On the piston of a small air cylinder, this piece fills the 3.4 mm between the piston's 6.9 mm spigot and the shoulder of a 5.96 mm rod, whose M4 tail passes through and clamps all three. On every second piston it also keeps an 11.5 x 7 x 3 mm ring magnet on the 3.1 mm long spigot, and its front backs a rubber stop ring of 9.5 mm outside diameter that brings about 200 N at the end of the stroke. At that point its front face stands level with the centre of a 2.5 mm air hole in the wall of the 12 mm bore, which must stay open; 12,000 a year.

The air hole shapes this piece. A full-width disc would cover half of it at the end of the stroke and choke the air that starts the return. The front 1.4 mm is therefore reduced to 9.5 mm, which also matches the rubber ring. The full rim then ends 0.15 mm short of the hole's edge.

That rim is 11.8 mm across, 0.1 mm clear of the bore all round, and covers the magnet. The spigot is 0.1 mm longer than the magnet, so the clamping force passes through aluminium and never through the brittle ring.

The hole is 4.1 mm for the M4 tail, with only a 0.1 mm chamfer in front, because a larger one would eat into the narrow seat of the rod's shoulder. It is turned and drilled from 6061 bar and parted off.

CAD program (FreeCAD, mm):

```python
"""Piston spacer. Keeps the magnet on, and backs the bumper; its nose leaves the front airway open at full stroke."""

import FreeCAD as App
import Part
from FreeCAD import Vector

EDGE, FINE_EDGE = 0.3, 0.1  # chamfers on mouths and outer edges
PISTON_D = 11.8
SPACER_L, SPACER_HOLE, SPACER_NOSE_D, SPACER_NOSE_L = 3.4, 4.1, 9.5, 1.4
UP = Vector(0, 0, 1)


def half_section(points):
    """Half the section of a round piece, from (diameter, z) corners."""
    corners = [Vector(d / 2, 0, z) for d, z in points]
    return Part.Face(Part.makePolygon([*corners, corners[0]]))


def land(d, z0, z1, edge=EDGE):
    """A diameter from z0 to z1, chamfered at both ends."""
    return [(d - 2 * edge, z0), (d, z0 + edge), (d, z1 - edge), (d - 2 * edge, z1)]


def spacer_outline():
    rim = SPACER_L - SPACER_NOSE_L
    return [*land(PISTON_D, 0, rim), (SPACER_NOSE_D, rim), *land(SPACER_NOSE_D, 0, SPACER_L)[2:]]


mouth = [(SPACER_HOLE + 2 * FINE_EDGE, SPACER_L), (SPACER_HOLE, SPACER_L - FINE_EDGE)]  # a fine edge leaves the rod's shoulder its seat
spacer = half_section([(SPACER_HOLE, 0), *spacer_outline(), *mouth]).revolve(Vector(0, 0, 0), UP, 360)

result = spacer
Part.show(result)
```
